This is the lower cover of a robot's left forearm, 300 a year. Put x 0 on the elbow's upright axis and z 0 at the height of the wrist's pitch axis, which crosses at x 170. y points outward.

Inside is a metal spar, 40 wide, z 4 to 24, open below. Its roof is 3 thick, with the underside at z 21. A circuit board hangs in it from x 36 to 86. The wrist's actuator is 40 across, on a plate of 22 radius, and its 24 output leaves on the outer side.

The upper cover meets you at z 15, and at the wrist at z 0, with a 0.6 gap; it can take screws through the spar. The link is 59 wide at that seam. The moving wrist sweeps past at a radius of 29.5 about the pitch axis, and beside you at y 30.5.

The cover comes off for service of the wrist's plugs.

A painted ABS moulding, 2 mm thick, suits a visible cover that only keeps hands and dust out. It narrows downward by 1°, so it leaves a two-part mould.

The underside lies at z −1. At the wrist it swells into a half barrel of 28.5 radius, which leaves 1 to the sweeping wrist and room for the actuator's plate. The seam steps down from z 15 to the pitch axis, so each cover takes half of the barrel. A half-round notch on the outer side, 25.4 across, clears the output.

Two screws hold it. They sit in wells that rise to the spar's roof and pass through it into the upper cover, so one pair clamps both covers. The wells stand at x 30 and 92, about 1.5 beyond the board's ends, one on each side of the middle.

Three thin ribs on each flank reach 3 past the seam and locate the upper cover.

The model, in CadQuery:

```python
"""Left forearm bottom. Heights here are counted from the robot's floor: the brief's z 0, the pitch axis, lies at 174."""

import math
import cadquery as cq

SEAM = 0.6  # gap between two covers
WALL = 2.0  # covers of head, arms and gripper
RIB_T = 1  # at its tip
DRAFT = 1
LEAST_DRAFT = 0.6
FORE_L = 170
WRIST_Z = 174
LINK_R = 29.5  # half the links' width
KNUCKLE_Z = 216
FORE_Z, FORE_EDGE_R, FORE_SEAM_Z = (173, 208), 7, 189
BARREL_R, BARREL_RAMP = 28.5, 18  # the wrist's barrel, and the slope that leads down to it
CLEAR = {2: 2.4, 2.5: 2.9, 3: 3.4, 4: 4.5, 5: 5.5}
FORE_RIBS = range(15, 100, 40)
SPAR_Z = (178, 198)
SPAR_TOP = 3
SPAR_POSTS = [(30, 10.5), (92, -10.5)]
PITCH_OUTPUT = 24
FAR = 600


def slope(degrees):
    return math.tan(math.radians(degrees))


def fore_skin(wall=0):
    """About the elbow's axis; the wrist lies at +x. It narrows downward."""
    lean = lambda z: LINK_R - wall + (z - FORE_SEAM_Z) * slope(DRAFT)
    low, high, barrel, top = FORE_Z[0] + wall, FORE_Z[1] - wall, BARREL_R - wall, KNUCKLE_Z - SEAM / 2
    ramp = math.radians(BARREL_RAMP)
    touch = (FORE_L + barrel * math.sin(ramp), WRIST_Z + barrel * math.cos(ramp))
    crest = (touch[0] - (high - touch[1]) / math.tan(ramp), high)
    bend = (50 - wall) * math.tan(ramp / 2)  # from the crest's corner to the ends of its rounding

    # the hollow rounding between the underside and the barrel
    hollow = 12 + wall
    drop = WRIST_Z - (low - hollow)
    back = math.sqrt((barrel + hollow) ** 2 - drop**2)
    share = barrel / (barrel + hollow)

    side = (
        cq.Workplane("XZ")
        .moveTo(0, low)
        .lineTo(FORE_L - back, low)
        .tangentArcPoint((FORE_L - back * share, WRIST_Z - drop * share), relative=False)
        .threePointArc((FORE_L + barrel, WRIST_Z), touch)
        .lineTo(crest[0] + bend * math.cos(ramp), high - bend * math.sin(ramp))
        .tangentArcPoint((crest[0] - bend, high), relative=False)
        .lineTo(0, high)
        .close()
        .extrude(FAR, both=True)
    )
    section = (
        cq.Workplane("YZ")
        .polyline([(-lean(0), 0), (lean(0), 0), (lean(top), top), (-lean(top), top)])
        .close()
        .extrude(FAR, both=True)
    )
    arm = side.intersect(section)
    arm = (
        arm.faces("<Y or >Y")
        .edges()
        .filter(lambda e: e.Center().x > 1)
        .fillet(FORE_EDGE_R - wall)
    )
    elbow = (
        cq.Workplane("XZ")
        .polyline([(0, low), (lean(low), low), (lean(top), top), (0, top)])
        .close()
        .revolve(360, (0, 0), (0, 1))
        .faces("<Z")
        .edges()
        .fillet(FORE_EDGE_R - wall)
    )
    return arm.union(elbow)


def seam_ribs(places, underside, seam, skin):
    """Ribs in a link's bottom cover; their horns locate the top cover."""
    inside = LINK_R - WALL
    profile = [(inside - 4.5, underside), (LINK_R, underside), (LINK_R, seam - 1), (inside - 0.2, seam - 1), (inside - 0.3, seam + 1.5), (inside - 1, seam + 3), (inside - 3, seam + 3)]
    tip = RIB_T / 2
    root = tip + (seam + 3 - underside) * slope(LEAST_DRAFT)
    ribs = cq.Workplane("XY")
    for x in places:
        rib = (
            cq.Workplane("XZ")
            .polyline([(x - root, underside), (x + root, underside), (x + tip, seam + 3), (x - tip, seam + 3)])
            .close()
            .extrude(FAR, both=True)
        )
        horn = cq.Workplane("YZ").polyline(profile).close().extrude(FAR, both=True)
        half = rib.intersect(horn).intersect(skin)
        ribs = ribs.add(half).add(half.mirror("XZ"))
    return ribs.combine()


def fore_side(gap):
    """In x and height: what belongs to the forearm's top cover."""
    knee = FORE_L - BARREL_R - 14
    return (
        cq.Workplane("XZ")
        .polyline([(-FAR, FORE_SEAM_Z + gap), (knee, FORE_SEAM_Z + gap), (FORE_L - 18, WRIST_Z + gap), (FAR, WRIST_Z + gap), (FAR, FAR), (-FAR, FAR)])
        .close()
        .extrude(FAR, both=True)
    )


def pitch_hole():
    return (
        cq.Workplane("XZ", origin=(FORE_L, 0, WRIST_Z))
        .circle((PITCH_OUTPUT + 1.4) / 2)
        .extrude(-FAR)
    )


def screw_wells(wall):
    """The wells of the forearm's two screws, grown by a wall."""
    under = SPAR_Z[1] - SPAR_TOP
    bottom, top = FORE_Z[0] + wall / 2, under - 3 + 1.5 * wall
    radius = (6.2 + 1.4 * wall) / 2
    return (
        cq.Workplane("XY", origin=(0, 0, bottom))
        .pushPoints(SPAR_POSTS)
        .circle(radius + (top - bottom) * slope(DRAFT))
        .extrude(top - bottom, taper=DRAFT)
    )


screw_holes = cq.Workplane("XY").pushPoints(SPAR_POSTS).circle(CLEAR[3] / 2).extrude(FAR, both=True)

cover = (
    fore_skin()
    .cut(fore_skin(WALL))
    .cut(pitch_hole())
    .cut(fore_side(-SEAM / 2))
    .union(seam_ribs(FORE_RIBS, FORE_Z[0], FORE_SEAM_Z, fore_skin(WALL / 2)))
    .union(screw_wells(WALL))
    .cut(screw_wells(0))
    .cut(screw_holes)
)

result = cover
```
